- Holds the controller board under a robot hand, so that board and wiring leave the arm together with the hand.
- Datum: centre of the hand's width, x across; y from the fingers' base axis; z up from the arm's flange face.
- Board: underside at z = 6, fixed by M2.5 screws from above at (−56.3, 25.6), (−29.5, 18), (−2, 18), (−18, 44.5), (−29.5, 66) and (−29.5, 113). Its front edge is at y = 13.5.
- Hangs on a frame plate with its outer face at x = −17.5. At y = 55.5 and 118.5 this has M2.5 threads at z = 25, and passes M4 screws at z = 18.5 that also clamp the tray.
- Room: above z = 0. The left motor lies over the board at x = −55 to −33 and y = 27 to 115, with its underside at z = 27; a driver must pass beneath it to the frame plate's screws. An adapter fills x > −23 for y = 62 to 112, and x > −17.2 beyond that, to y = 51 and 123.
- The supply cable arrives near (−17, 12) and needs tying down.
- Load: about 20 N at any board screw when plugs are pushed in.
- 30 a year.

There are only 6 mm between flange and board, so a thin sheet suits better than a milled tray. I use 2.5 mm 5052-H32, which bends at a radius of its own thickness without cracking. The floor lies from z = 0.5 to 3, with 3 mm spacers under the board.

Two flanges, each 10 mm wide, rise to z = 29 against the frame plate. Each has one hole for its own M2.5 screw and one for the M4 screw that passes through. The floor is cut back between them to clear the adapter.

A narrow arm reaches out to the farthest board screw. With 20 N there, 18 mm from its root, the 7 × 2.5 mm section sees about 50 MPa, well within the alloy's strength.

A small bent lip guards the board's edge, and two 3 mm holes take a cable tie. The floor also has a 22 × 16 mm window. Holes are drilled in a jig after bending, so bend error doesn't shift them.

The model, in FreeCAD:

```python
"""Board tray. Carries the controller board, and hangs by two flanges on the left palm side, so that the board and all its leads stay with the hand. A lip guards the board's edge."""

import math

import FreeCAD as App
import Part
from FreeCAD import Vector

CLEAR = {1.6: 2, 2: 2.4, 2.5: 2.9, 3: 3.4, 4: 4.5, 6: 6.6}
SIDE_IN, SIDE_T = 11.5, 6
WRIST_Y = 87
WRIST_L = 72
WRIST_R = 4
POST_L = 9
WRIST_SCREW_Z = 18.5
WRIST_SCREWS_Y = [WRIST_Y + side * (WRIST_L - POST_L) / 2 for side in (-1, 1)]
TRAY_T, TRAY_TOP, TRAY_R = 2.5, 3, 1.5  # the sheet is bent at a radius of its thickness
LIP_X, LIP_Y, LIP_RIGHT, LIP_W, LIP_TOP = -33.5, 8, -10, 4.5, 12
TRAY_LEFT, TRAY_FLANGE_W, TRAY_FLANGE_TOP, TRAY_SCREW_Z = -38, 10, 29, 25  # a driver reaches the screws under the left motor
TRAY_WINDOW = (22, 16, -15, 30.5)  # width, length, x, y
OUTRIGGER_W = 7  # props the board behind its supply and motor sockets
TIE_HOLES, TIE_HOLE_D = [(-21, 12), (-14, 12)], 3  # for the tie that holds the arm's supply cable
BOARD_RIGHT = 2
BOARD_FRONT = 13.5
BOARD_HOLES = [(-56.3, 25.6), (-29.5, 18), (-2, 18), (-18, 44.5), (-29.5, 66), (-29.5, 113)]


def outline(points, radii=None, arcs=()):
    """A face through the points; radii rounds the corners whose index it names, and arcs names the points that are the middle of an arc between their neighbours."""
    radii = radii or {}
    pieces = []
    for index, corner in enumerate(points):
        before, after = points[index - 1], points[(index + 1) % len(points)]
        if index in radii:
            radius = radii[index]
            a, b = (before - corner).normalize(), (after - corner).normalize()
            half = a.getAngle(b) / 2
            reach = radius / math.tan(half)
            middle = corner + (a + b).normalize() * (radius / math.sin(half) - radius)
            pieces.append((corner + a * reach, middle, corner + b * reach))
        elif index in arcs:
            pieces.append((before, corner, after))
        else:
            pieces.append((corner,))
    edges = []
    for index, piece in enumerate(pieces):
        start = pieces[index - 1][-1]
        if start.distanceToPoint(piece[0]) > 1e-6:
            edges.append(Part.LineSegment(start, piece[0]).toShape())
        if len(piece) == 3:
            edges.append(Part.Arc(*piece).toShape())
    return Part.Face(Part.Wire(edges))


SIDES = (-1, 1)
TRAY_FACE = -SIDE_IN - SIDE_T
TRAY_BENDS = [(TRAY_FACE - 2 * TRAY_T, 1, TRAY_FLANGE_TOP, TRAY_FLANGE_W, WRIST_SCREWS_Y),
              (LIP_X + 2 * TRAY_T, -1, LIP_TOP, LIP_W, [LIP_Y + LIP_W / 2])]  # the x at which each begins, the side to which it runs, its top, width and middles
TRAY_HOLES = [(CLEAR[4], WRIST_SCREW_Z), (CLEAR[2.5], TRAY_SCREW_Z)]  # in each flange


def tray_floor():
    """What stays flat of the board tray, without its small holes."""
    (root, *_), (lip_root, *_) = TRAY_BENDS
    end, prop = BOARD_HOLES[0][0] - OUTRIGGER_W / 2, [BOARD_HOLES[0][1] + side * OUTRIGGER_W / 2 for side in SIDES]
    tabs = [y + side * TRAY_FLANGE_W / 2 for y in WRIST_SCREWS_Y for side in SIDES]
    edge, step = root - TRAY_T / 2, tabs[0] - TRAY_T
    lip_end = LIP_Y + LIP_W
    bottom = TRAY_TOP - TRAY_T
    points = [(lip_root, LIP_Y), (LIP_RIGHT, LIP_Y), (BOARD_RIGHT, BOARD_FRONT), (BOARD_RIGHT, step),
              (root, step), (edge, step + TRAY_T / 2), (root, tabs[0]),  # bend relief
              (root, tabs[1]), (edge, tabs[1]), (edge, tabs[2]), (root, tabs[2]), (root, tabs[3]),
              (LIP_X, tabs[3]), (TRAY_LEFT, tabs[1]), (TRAY_LEFT, prop[1]), (end, prop[1]), (end, prop[0]), (LIP_X, prop[0]),
              (LIP_X, lip_end + TRAY_T), (lip_root, lip_end + TRAY_T), (lip_root + TRAY_T / 2, lip_end + TRAY_T / 2), (lip_root, lip_end)]  # bend relief
    floor = outline([Vector(x, y, bottom) for x, y in points],
                    {**dict.fromkeys((2, 3, 12, 14, 17), WRIST_R), **dict.fromkeys((15, 16), OUTRIGGER_W / 2 - 0.5)},
                    arcs=(5, 20)).extrude(Vector(0, 0, TRAY_T))
    width, length, x, y = TRAY_WINDOW
    window = outline([Vector(x + i * width / 2, y + j * length / 2, bottom) for i, j in ((-1, -1), (1, -1), (1, 1), (-1, 1))],
                     dict.fromkeys(range(4), WRIST_R)).extrude(Vector(0, 0, TRAY_T))
    return floor.cut(window)


flanges = []
for root, side, top, width, middles in TRAY_BENDS:
    inner, outer = root + side * TRAY_T, root + 2 * side * TRAY_T
    profile = [(root, TRAY_TOP - TRAY_T), (outer, TRAY_TOP - TRAY_T), (outer, top), (inner, top), (inner, TRAY_TOP), (root, TRAY_TOP)]
    for y in middles:
        face = outline([Vector(x, y - width / 2, z) for x, z in profile], {1: 2 * TRAY_T, 4: TRAY_T})
        flanges.append(face.extrude(Vector(0, width, 0)))
tray = tray_floor().multiFuse(flanges).removeSplitter()

# the upper corners of the two flanges
corners = [e for e in tray.Edges
           if e.BoundBox.ZMin > TRAY_FLANGE_TOP - 0.01 and e.BoundBox.YLength < 0.01]
tray = tray.makeFillet(TRAY_R, corners)

holes = [Part.makeCylinder(d / 2, TRAY_T, Vector(TRAY_FACE - TRAY_T, y, z), Vector(1, 0, 0))
         for y in WRIST_SCREWS_Y for d, z in TRAY_HOLES]
for d, points in ((2.5, BOARD_HOLES), (TIE_HOLE_D, TIE_HOLES)):  # the board's are tapped M2.5
    holes += [Part.makeCylinder(d / 2, TRAY_T, Vector(x, y, TRAY_TOP - TRAY_T)) for x, y in points]

result = tray.cut(holes)
Part.show(result)
```
